- Ties the top edge of a plastic hood to the steel roof of an outdoor cabinet. The two surfaces lie flush, side by side, and slope by 10 degrees.
- Datum: the joint line between them, and the plate's middle along it.
- Roof side: two M4 threads, 12 to each side of the middle, 10 from the joint.
- Hood side: two holes for M4 at the same spacing, 10 from the joint on the other side.
- The hood weighs under 1 kg, has two plates, and is also screwed to the wall lower down.
- In full view on top, in rain, snow and road salt, from -25 to 45 °C.
- Roof and hood come from different shops, so the holes won't line up exactly.
- 3200 a year, four to a cabinet.

With two plates and the wall screws sharing less than 1 kg, strength decides nothing here; corrosion and fit do. A painted plate would lose its coat under the screw heads, so I choose stainless 304, which can stay bare once it is passivated, though road salt may stain it.

A flat plate is enough, because both surfaces lie in one plane. It is 40 x 34 and 2 thick, which leaves 8 and 7 mm from the hole centres to the edges, so the button heads sit fully on metal. The four holes are 4.5 for M4 screws. That half millimetre of play takes up the mismatch between the welded roof and the moulded hood.

The corners are rounded by 3, and the laser-cut blanks are tumbled, since hands will touch the edges.

CAD program (build123d, mm):

```python
"""Tie plate."""

from build123d import *

BOTH = (-1, 1)  # left, right
CLEAR = {3: 3.4, 4: 4.5, 5: 5.5, 6: 6.6, 8: 9, 10: 11, 12: 13.5}  # clearance holes
TIE_T = 2
TIE_HOLES = (12, 10)


def plan(z=0):
    """Sketch plane (x, y), facing up."""
    return Plane.XY.offset(z)


def corners(a, b):
    return [(i * a, j * b) for i in BOTH for j in BOTH]


def oblong(on, w, h, r=0, at=((0, 0),)):
    with BuildSketch(on) as sketch:
        with Locations(*at):
            if 2 * r == w == h:
                Circle(w / 2)
            elif 2 * r >= min(w, h):
                SlotOverall(max(w, h), min(w, h), rotation=90 * (h > w))
            elif r:
                RectangleRounded(w, h, r)
            else:
                Rectangle(w, h)
    return sketch.sketch


def circles(on, d, at=((0, 0),)):
    with BuildSketch(on) as sketch:
        with Locations(*at):
            Circle(d / 2)
    return sketch.sketch


def slab(on, w, h, t, r=0, at=((0, 0),)):
    extrude(oblong(on, w, h, r, at), t)


def holes(on, d, depth, at=((0, 0),)):
    extrude(circles(on, d, at), depth, mode=Mode.SUBTRACT)


with BuildPart() as part:
    slab(plan(), 40, 34, TIE_T, 3)
    holes(plan(), CLEAR[4], TIE_T, corners(*TIE_HOLES))

result = part.part
```
